Two sheet cheeks, each 3 mm thick and 14.04 mm across their outsides, hold a clamp's moving jaw between them. They are brazed to the clamp's fixed jaw, which is 8 mm thick, with a gap of 0.02 mm on each side. The moving jaw is 7.9 mm thick and swings up to 56° on this pivot, through a 6.7 mm hole; the holes in the cheeks are 6.6 mm. All are in line, and everything is measured from the middle plane between the cheeks. The jaw presses on the pivot with 10.7 kN when the clamp is locked. The joint is oiled now and then, works in damp and dust, and is never taken apart. A hand closes round the cheeks, so nothing sharp may stand out. One goes in each clamp, 50,000 a year.

A joint that never comes apart needs no thread, so this is a rivet, cold headed from C10C wire. The shank is 6.5 mm: 0.1 mm loose in the cheeks, where it is staked, and 0.2 mm in the jaw, which turns on it.

It works in double shear: 10.7 kN / (2 × 33.2 mm²) = 161 MPa. The shank is case hardened against wear by the jaw. The tail is left soft, because it is upset into the second head at assembly. Nickel plating keeps off rust.

Both heads are low domes, 8 mm across and 1.6 mm high, with a 0.3 mm rim. They cover the holes and leave no edge for the hand to catch.

CAD program (OpenSCAD, mm):

```openscad
// Pivot rivet.

$fn = 96;

RIVET_D = 6.5;
JAW_T = 8;
FIXED_SHEET = 3;
BRAZE_GAP = 0.02;
CHEEK = JAW_T / 2 + BRAZE_GAP + FIXED_SHEET;
PIVOT_RIVET = [RIVET_D, 2 * CHEEK, 8, 1.6];
HEAD_RIM = 0.3;
DOME_STEPS = 24;

// A low dome on z = 0.
module rivet_head(head_d, head_h) {
    rise = head_h - HEAD_RIM;
    dome_r = (pow(head_d / 2, 2) + pow(rise, 2)) / (2 * rise);
    dome_angle = asin(head_d / 2 / dome_r);

    rotate_extrude()
        polygon(concat(
            [[0, 0], [head_d / 2, 0], [head_d / 2, HEAD_RIM]],
            [for (i = [DOME_STEPS - 1 : -1 : 0])
                let (a = dome_angle * i / DOME_STEPS)
                [dome_r * sin(a), head_h - dome_r * (1 - cos(a))]]
        ));
}

// As set, with a head at each end.
module rivet(shank_d, grip, head_d, head_h) {
    // The shank runs half a rim into each head.
    cylinder(d = shank_d, h = grip + HEAD_RIM, center = true);
    for (side = [0, 1])
        mirror([0, 0, side])
            translate([0, 0, grip / 2])
                rivet_head(head_d, head_h);
}

rivet(PIVOT_RIVET[0], PIVOT_RIVET[1], PIVOT_RIVET[2], PIVOT_RIVET[3]);
```
